The bent copper neck of a robot's welding torch must plug into a collision sensor, always at the same angle, and pass current, gas and wire on the way. Design the plug at the neck's rear end.

Datum: the sensor's front face, forward positive.

- Sensor: a 20 mm socket, 21 mm deep, live and fed with gas. In its face, at 12.6 mm radius, is a slot for a 3 mm dowel.
- Neck: copper tube, 16 mm outside, 11 inside, starting at 4 mm. It is joined for good.
- A clamp nut pulls the plug back through an insulating collar, which bears at 6 mm. The collar is bored 20.2 mm as far as 14.5 mm and 18.4 beyond; the nut is bored 34.5.
- A 4 mm wire liner runs through the middle, with gas round it. Lugs at its rear end, 10 mm across and 0.9 thick, are held between the plug and the socket's floor.

Current is 350 A at 55% duty; gas is at 0.3 bar. The sensor lets go at 8 N m. One per robot, 1,000 a year.

Current, a gas seal and a brazed tube all point to brass, which conducts, turns cleanly and takes silver solder.

The plug is 19.97 mm in diameter and 20 long, a close fit in the socket. That leaves 1 mm behind it for the liner's lugs. A 32 mm collar, 6 mm thick, stops on the sensor's face, and the nut clamps it there. A reamed hole in it holds the 3 mm dowel that sets the angle.

In front, a 16.1 mm cup, 10 mm deep, takes the neck for soldering. The 7 mm bore leaves 26 mm² for gas round the liner. An O-ring of 1.5 mm cord seals it in a 17.6 mm groove, squeezed by 20%.

The groove is the weakest section behind the collar. Its 205 mm² carry the equivalent 260 A at 1.3 A/mm², and 8 N m stress it to 15 MPa.

The part in build123d (millimetres):

```python
"""Neck spigot."""

import math
from collections import namedtuple
from build123d import *

Z = Vector(0, 0, 1)
LEAD_IN = 0.5
FIT = 0.03
RING_W = 3
Cut = namedtuple("Cut", "kind spots out d depth clear pitch lead_in point", defaults=(0, None, 0, 0))
Turned = namedtuple("Turned", "outside inside ease rounds", defaults=(LEAD_IN, {}))


def spots(face, points):
    return [face.from_local_coords(tuple(p)) for p in points]


SENSOR_SOCKET = 20
NECK_D = 16
NECK_START = 4
SPIGOT_COLLAR, NECK_PIN = 6, [(12.6, 0)]  # a 3 mm dowel in the collar clocks the neck in the sensor
SPIGOT = Turned([(SENSOR_SOCKET - FIT, -20), (SENSOR_SOCKET - FIT, 0), (32, 0), (32, SPIGOT_COLLAR), (20, SPIGOT_COLLAR), (20, 14)], [(7, -20), (7, NECK_START), (NECK_D + 0.1, NECK_START), (NECK_D + 0.1, 14)])
SPIGOT_CUTS = {"pin hole": Cut("reamed", spots(Plane.XY, NECK_PIN), -Z, 3, SPIGOT_COLLAR + 1)}
GAS_GROOVE_D = 17.6
GAS_GROOVE_W = 2
GAS_GROOVE_Z = -8


def drilled_depth(cut):
    """How deep the drill goes at its full diameter."""
    return cut.depth + {"thread": 3 * (cut.pitch or 0), "reamed": 1}.get(cut.kind, 0)


def drilled_d(cut):
    return round(cut.d - {"thread": cut.pitch, "reamed": 0.2}.get(cut.kind, 0) + 0.001, 1)


def machine(cuts):
    """Takes seats, grooves, counterbores, holes and threads out of the piece that is being built."""
    tools = {}
    for cut in cuts.values():
        inner, r = ((cut.d - RING_W) / 2, (cut.d + RING_W) / 2) if cut.kind == "groove" else (0, cut.d / 2)
        core = drilled_d(cut) / 2
        side = [(r + cut.lead_in, 0), (r, -cut.lead_in)] if cut.kind == "seat" else [(r, cut.clear)]
        side += [(r, -cut.depth)] + ([(core, -cut.depth), (core, -drilled_depth(cut))] if cut.kind in ("thread", "reamed") else [])
        section = Face(Wire.make_polygon([(u, 0, v) for u, v in [(inner, side[0][1]), *side, (inner, side[-1][1] - cut.point)]]))
        tools.setdefault(cut.kind, []).extend(Plane(spot, z_dir=cut.out).location * Solid.revolve(section, 360, Axis.Z) for spot in cut.spots)
    for alike in tools.values():
        add(alike, mode=Mode.SUBTRACT)


def eased(piece):
    """A turned piece's outside and bore as (radius, z), with its square outer corners chamfered. The middle of an arc has its centre too."""
    sizes = piece.outside + piece.inside[::-1]
    loop, corners = [Vector(d / 2, z) for d, z in sizes], []
    for size, before, here, after in zip(sizes, loop[-1:] + loop[:-1], loop, loop[1:] + loop[:1]):
        a, b, r = (before - here).normalized(), (after - here).normalized(), piece.rounds.get(size, 0)
        back = r / math.tan(math.radians(a.get_angle(b) / 2)) if r else piece.ease * (b.cross(a).Z > 0.999)
        corners.append([(p.X, p.Y) for p in ([here + a * back, here + b * back] if back else [here])])
        if r:
            middle, centre = (here + (a + b).normalized() * (math.hypot(r, back) - short) for short in (r, 0))
            corners[-1].insert(1, (middle.X, middle.Y, centre.X, centre.Y))
    outside, inside = (sum(part, []) for part in (corners[: len(piece.outside)], corners[len(piece.outside) :]))
    return outside, inside[::-1]


def turned(piece):
    outside, inside = eased(piece)
    loop = outside + inside[::-1]
    with BuildPart() as body:
        with BuildSketch(Plane.XZ):
            with BuildLine():
                for before, here, after in zip(loop[-1:] + loop[:-1], loop, loop[1:] + loop[:1]):
                    if len(here) > 2:
                        ThreePointArc(before, here[:2], after)
                    elif len(after) == 2:
                        Line(here, after)
            make_face()
        revolve(axis=Axis.Z)
    return body.part


def rod(d, start, end, bore=0.0, mode=Mode.ADD):
    """A cylinder or tube along z, added to or taken from the piece that is being built."""
    solid = Solid.make_cylinder(d / 2, end - start, Plane.XY.offset(start))
    add(solid - Solid.make_cylinder(bore / 2, end - start, Plane.XY.offset(start)) if bore else solid, mode=mode)


def drilled(piece, cuts):
    with BuildPart() as part:
        add(turned(piece))
        machine(cuts)
    return part.part


with BuildPart() as spigot:
    add(drilled(SPIGOT, SPIGOT_CUTS))
    rod(SENSOR_SOCKET + 1, GAS_GROOVE_Z, GAS_GROOVE_Z + GAS_GROOVE_W, GAS_GROOVE_D, Mode.SUBTRACT)

result = spigot.part
```
